Please design the plate that closes the front of a bench crimper's housing around its protruding nose. Heights are from the bench, widths from the centreline.

The plate stands on the base at 6.35 mm and covers the end of a hood 100 mm wide and 113.5 mm high, whose top corners have a 21 mm radius. Four lugs inside the hood have M3 threads: two at 24 mm either side, 105.3 mm high, and two at 43.5 mm either side, 20.9 mm high. They are welded in, so their places scatter a little.

Two steel cheeks pass through the plate, 21.4 mm wide overall, from 15.5 mm up. Between them is a room 15.3 mm wide, where two tangs of the crimping head also pass through the plate, each 3 mm thick, 6.1 mm apart and from 19 mm up. A guard over them is 29.1 mm wide and spans 43 to 102.5 mm. It must draw out forward for service with the housing shut. A 12 mm test finger must not get in around the nose. The plate carries no working load. Dry indoor use, 1,000 machines a year.

With no load but knocks, this is a flat cover of 1.9 mm 5052 aluminium, laser cut, deburred and powder coated. Its outline repeats the hood's section, 21 mm corners included, and runs down to the base.

One window, 34 mm wide and 94 mm high, lets the nose through. It leaves about 2.4 mm on each side of the guard and 4 mm above it, enough for the guard to slide out without removing the plate. Beside the narrower cheeks the gap is (34 − 21.4) / 2 = 6.3 mm, about half the test finger. The widest opening is under the nose, between the cheeks: 19 − 12.5 = 6.5 mm up to the tangs. A round probe can rise a little between the tangs there, so the thickest that enters is (6.5² + 3.05²) / 6.5 = 7.9 mm, and the 12 mm finger stays out. The strip under the window is 6.15 mm high, so the plate stays a closed frame.

The four screw holes are 4 mm. That gives an M3 screw 0.5 mm all round, which takes up the scatter of the welded lugs.

The model, in build123d:

```python
"""Front plate."""

from build123d import *

WIDTH = 100
BASE_T = 6.35  # stock plate
FLOOR_TOP = 2 * BASE_T
HOOD_TOP = 113.5
HOOD_R = 21
HOOD_T = 1.21
END_T = 1.9  # stock sheet
WINDOW_W, WINDOW_BOTTOM, WINDOW_TOP, WINDOW_R = 34, 12.5, 106.5, 3
LUG_REACH = 7
END_HOLE = 4  # the wide hole takes up the scatter of the welded lugs
UPPER_LUGS = [(y, HOOD_TOP - HOOD_T - LUG_REACH) for y in (-24, 24)]
LOWER_LUGS = [(y, FLOOR_TOP + HOOD_T + LUG_REACH) for y in (-43.5, 43.5)]


def outline(corners, origin=Vector()):
    """A polygon through corners (x, y, radius), anticlockwise, seen from origin."""
    points = [Vector(x, y) - origin for x, y, _ in corners]
    with BuildSketch(mode=Mode.PRIVATE) as shape:
        Polygon(*points, align=None)
        for point, (_, _, radius) in zip(points, corners):
            if radius:
                fillet(shape.vertices().sort_by_distance(point)[0], radius)
    return shape.sketch


def arch(inset, bottom, bottom_r):
    """The housing's cross section, so far inside its skin."""
    y, top = WIDTH / 2 - inset, HOOD_TOP - inset
    return outline([(-y, bottom, bottom_r), (y, bottom, bottom_r), (y, top, HOOD_R - inset), (-y, top, HOOD_R - inset)])


def end_plate():
    with BuildPart(mode=Mode.PRIVATE) as part:
        extrude(arch(0, BASE_T, 0), END_T)
        with Locations(*UPPER_LUGS, *LOWER_LUGS):
            Hole(END_HOLE / 2)
    return part.part


with BuildPart() as part:
    add(end_plate())
    with BuildSketch():
        with Locations((0, (WINDOW_BOTTOM + WINDOW_TOP) / 2)):
            RectangleRounded(WINDOW_W, WINDOW_TOP - WINDOW_BOTTOM, WINDOW_R)
    extrude(amount=END_T, mode=Mode.SUBTRACT)

result = part.part
```
